A small camera under a driverless vehicle reads codes on the floor through a window in the floor plate. It needs a support that keeps it square and steady. Datum: the window's centre, on the floor plate's top face, which lies 24.8 above the ground; y runs lengthwise.

- Window: 110 across and 76 along y. The view must stay free.
- Camera: 160 g, 46 mm square, underside at z 78.2. Its 28 mm lens points down and stands 3 proud. Two M4 screws hold it from above, at y -30 and 30.
- The floor plate can take M4 threads anywhere outside the window.
- Wheel motors end 37 to the left and right of the centre. A circuit board begins at y -70, a battery at y 52.
- The camera must come off from above.
- 40 a year.

The widest free strip beside the window lies between its edge at y -38 and the board at -70. So the bracket stands on one foot there and reaches over the window as a Z, laser cut and bent from 3 mm DC01. Two bends need no special tool, and zinc plating suffices indoors.

The upright's inner face is at y -44, 6 mm clear of the window. The foot ends at -68 and takes two M4 screws. At 50 mm wide, the bracket leaves 12 to each motor.

The shelf's top is at 78.2, with a 30 mm hole for the lens and two M4 threads for the camera's ears, so the camera unscrews from above. With 44 mm of overhang, and the lens hole ignored, the shelf's stiffness is 3EI/L³, about 860 N/mm. The camera's 1.6 N bends it by about 0.002 mm, and the upright's lean adds about 0.01.

CAD program (CadQuery, mm):

```python
"""Camera bracket. Holds the camera between the wheel motors, over its window in the floor plate."""

import cadquery as cq

SIDES = (-1, 1)
CLEAR = {3: 3.4, 4: 4.5, 5: 5.5, 6: 6.6, 8: 9.0, 10: 11.0}  # ISO 273 medium
FLOOR_Z, FLOOR_T = 20, 4.76
FLOOR_TOP = FLOOR_Z + FLOOR_T
CAMERA = (46, 46, 44)
CAMERA_Z = 103
LENS_D = 28
CAMERA_BRACKET, CAMERA_BRACKET_Y, CAMERA_SCREWS = (50, 3.04), (-68, -44, 40), [(-15, -58), (15, -58)]
EAR = 7


def ears(size, places):
    """The two screws of each unit."""
    return [(x, y + s * (size[1] / 2 + EAR)) for x, y in places for s in SIDES]


(width, thickness), (toe, heel, tip), top = CAMERA_BRACKET, CAMERA_BRACKET_Y, CAMERA_Z - FLOOR_TOP

# sketched in (y, z)
part = (
    cq.Workplane("YZ")
    .polyline([
        (toe, 0),
        (heel, 0),
        (heel, top - thickness),
        (tip, top - thickness),
        (tip, top),
        (heel - thickness, top),
        (heel - thickness, thickness),
        (toe, thickness),
    ])
    .close()
    .extrude(width / 2, both=True)
)

# the two bends, inside and outside
for y, z, radius in [
    (heel - thickness, thickness, thickness),
    (heel, 0, 2 * thickness),
    (heel, top - thickness, thickness),
    (heel - thickness, top, 2 * thickness),
]:
    part = part.edges("|X").edges(cq.selectors.NearestToPointSelector((0, y, z))).fillet(radius)

# screw holes in the foot
part = (
    part.copyWorkplane(cq.Workplane("XY"))
    .pushPoints(CAMERA_SCREWS)
    .circle(CLEAR[4] / 2)
    .cutBlind(thickness)
)

# lens window and camera screws in the top
part = (
    part.copyWorkplane(cq.Workplane("XY", origin=(0, 0, top)))
    .circle((LENS_D + 2) / 2)
    .pushPoints(ears(CAMERA, [(0, 0)]))
    .circle(4 / 2)
    .cutBlind(-thickness)
)

result = part
```
